One slide, lifted by the handle, works every interlock of a busway switch. Positions (up, toward cover) are in mm from the lower guide stud, at OFF.

- Guide studs, 7.9 mm: (0, 0) and (138, 0). They end the 66.1 mm lift.
- Handle pin, 9.9 mm: from (18.6, -41.3), 90° around (44, -82); up to 1,670 N.
- Busway hook's pin, 7.9 mm: moved from (-14, -40) to (-17.1, -36.8) in the lift's first quarter, then held.
- Contact drive pin, 12 mm, 28 mm from (148, -45): if stuck at 80° from up, driven to 96° on return.
- Cover hook, 2.5 mm thick, centred 58 up, front face at 33.5: free at OFF, otherwise barred against 172 N.
- Pawl pin, 7.9 mm: dropped to (168, 4.9), it bars lifting against 1,040 N; it leaves toward the cover, starting 25° downward.
- Room: 4 mm thick; cover at 50.5. Fixed in it: a 29 mm bush head at (44, -82), an 8.7 mm rivet head at (-14, -68), collars of 26 mm at (148, -45), 20 mm at (108.9, -36.7) and (187.1, -36.7), and 12 mm at (-52, -74) and (198, 19), and a tab from 223.7 to 227.5 up, 10 to 20 toward the cover. Another 9.9 mm pin swings through it, from (105, -58.2), 99° around (148, -45) on the side away from the cover.
- 8,000 operations, greased; 1,500 yearly.

Six pins and a hook meet this plate at its edges, so one laser-cut outline does all the work. It is 2.5 mm 16MnCr5, case hardened because the pins slide on those edges, then zinc plated.

- **Guide slots.** They are 8.2 mm wide and their ends stop the handle. 1,670 N on two studs is 1,670 / (2 x 7.9 x 2.5) = 42 MPa.
- **Handle slot.** It runs square to the travel, so the pin's arc becomes a straight lift.
- **Cam slot.** A ramp moves the busway hook within 16 mm of lift. The rest runs parallel to the travel and holds it.
- **Kicker.** A 13 mm high step catches a stuck drive pin on the way back to OFF.
- **Finger.** At OFF it stops 4.75 mm short of the cover hook, then passes in front of it. At first contact the load is 67 mm out: 172 x 67 / 60 mm³ = 192 MPa in its 12 mm depth.
- **Pawl step.** Its face leans 23°, close to the pawl pin's way out, so the pin can lift free.
- **Front edge.** It lies at 10 toward the cover, level with the fixed tab's rear edge. Left so all the way, it has no gap over the last 2 mm of lift, and the play in the guide slots lets the plate rise 0.3 mm into the tab. So a 5 mm ramp takes it back 1 mm, to 9, from 150 up as far as the pawl step, which leaves 1 - 0.3 = 0.7 mm.

The part in FreeCAD (millimetres):

```python
"""Slide, at OFF: y runs up, z toward the cover, and the lower guide stud is at y = -20, z = 170."""

import math
import FreeCAD as App
import Part
from FreeCAD import Vector

DOWEL_D = 12
PLATE = 2.5
HOOK_SPRING = Vector(146.5, 38, 198.5)
RETURN_D = 10
HANDLE_SWING = 90
AXIS = Vector(128, 125, 0)  # the contact drive pin turns about it, as (y, z)
ROTOR_SWING = 45
PIN = 7.9
SLOT = 8.2
CAM_SLOT = 9.5
PLAY = 0.3
LINK_BORE = 10
SHAFT = Vector(24, 88, 0)
ARM_R = 48
DRIVE_R = 28
ARM_ANGLE = 122
DRIVE_ANGLE = 125
KICK = 16  # if the blades stick, the slide turns them so far out of the jaws before the handle reaches OFF
SLIDE_STUDS, SLIDE_EDGE = [Vector(-20, 170, 0), Vector(118, 170, 0)], 180
RELIEF_Y, RELIEF = 130, 1  # from here up the front edge is cut back, to clear the fixed tab at ON
BUS_PIVOT, BUS_PIN, BUS_SWING, BUS_RAMP = Vector(-72, 96, 0), Vector(38, 34, 0), 5, 16
PAWL_PIVOT = Vector(178, 189, 0)
PAWL_PIN = Vector(-33, -3, 0)
PAWL_SWING = 20
STEP_LEAN = 23


def turned(vector, angle):
    return App.Rotation(Vector(0, 0, 1), angle).multVec(vector)


def polar(radius, angle):
    return turned(Vector(radius, 0, 0), angle)


ARM_PIN = polar(ARM_R, ARM_ANGLE)
TRAVEL = polar(ARM_R, ARM_ANGLE - HANDLE_SWING).x - ARM_PIN.x


def outline(points, radius):
    corners = [Vector(y, z, 0) for y, z in points]
    plate = Part.Face(Part.makePolygon(corners + corners[:1])).extrude(Vector(0, 0, PLATE))
    return plate.makeFillet(radius, [e for e in plate.Edges if e.BoundBox.ZLength > PLATE / 2])


def slot(start, end, width):
    along = (end - start).normalize() * (width / 2)
    across = Vector(-along.y, along.x, 0)
    sides = [
        Part.LineSegment(start - across, end - across),
        Part.Arc(end - across, end + along, end + across),
        Part.LineSegment(end + across, start + across),
        Part.Arc(start + across, start - along, start - across),
    ]
    return Part.Face(Part.Wire([side.toShape() for side in sides])).extrude(Vector(0, 0, PLATE))


def guide_slots(studs, travel):
    """Slots whose ends stop a slide on its studs."""
    reach = Vector((abs(travel) + PIN - SLOT) / 2, 0, 0)
    middles = [stud + Vector(travel / 2, 0, 0) for stud in studs]
    return [slot(middle - reach, middle + reach, SLOT) for middle in middles]


kicker = AXIS.x + polar(DRIVE_R, DRIVE_ANGLE - ROTOR_SWING + KICK).x + DOWEL_D / 2
floor = AXIS.y + DRIVE_R + DOWEL_D / 2 + 1
pin, lowest = SHAFT.x + ARM_PIN.x, SHAFT.y + polar(ARM_R, ARM_ANGLE - HANDLE_SWING).y
pawl = PAWL_PIVOT + turned(PAWL_PIN, PAWL_SWING)
face, ledge = pawl - polar(PIN / 2 + 1, STEP_LEAN), pawl.y - PIN / 2
step = [(face.x - (z - face.y) * math.tan(math.radians(STEP_LEAN)), z) for z in (ledge, SLIDE_EDGE - RELIEF)]  # leans along the pawl pin's way out
finger, tip = HOOK_SPRING.z + RETURN_D / 2 + 3, HOOK_SPRING.y - 6
slack = Vector(0, (CAM_SLOT - PIN) / 2 - PLAY, 0)
free, hooked = BUS_PIVOT + BUS_PIN - slack, BUS_PIVOT + turned(BUS_PIN, BUS_SWING) + slack
dwell = hooked - Vector(BUS_RAMP, 0, 0)

# drawn flat, with y and z of the part along x and y
slide = outline([(-116, 120), (pin - 13, lowest - 10), (pin + 13, lowest - 10), (pin + 13, floor - 12), (pin + 32, floor),
                 (kicker, floor), (kicker, floor - 13), (156, floor - 13), (156, ledge), *step,
                 (RELIEF_Y, SLIDE_EDGE - RELIEF), (RELIEF_Y - 5, SLIDE_EDGE),  # a ramp, as the corner radii don't fit a square step
                 (-35, SLIDE_EDGE), (-35, finger), (tip, finger), (tip, finger + 12), (-53, finger + 12), (-53, SLIDE_EDGE), (-116, SLIDE_EDGE)], 1.5)
for guide in guide_slots(SLIDE_STUDS, -TRAVEL):
    slide = slide.cut(guide)
slide = slide.cut(slot(Vector(pin, lowest - 1, 0), Vector(pin, SHAFT.y + ARM_R + 1, 0), LINK_BORE + 0.2))
slide = slide.cut(slot(free, dwell, CAM_SLOT))  # cam for the busway hook: ramp, then dwell
slide = slide.cut(slot(dwell, hooked - Vector(TRAVEL + 1, 0, 0), CAM_SLOT))

# stand the plate up: x to y, y to z, thickness along x
upright = App.Placement(Vector(0, 0, 0), App.Rotation(Vector(1, 1, 1), 120))
result = slide.removeSplitter().transformed(upright.toMatrix())
Part.show(result)
```
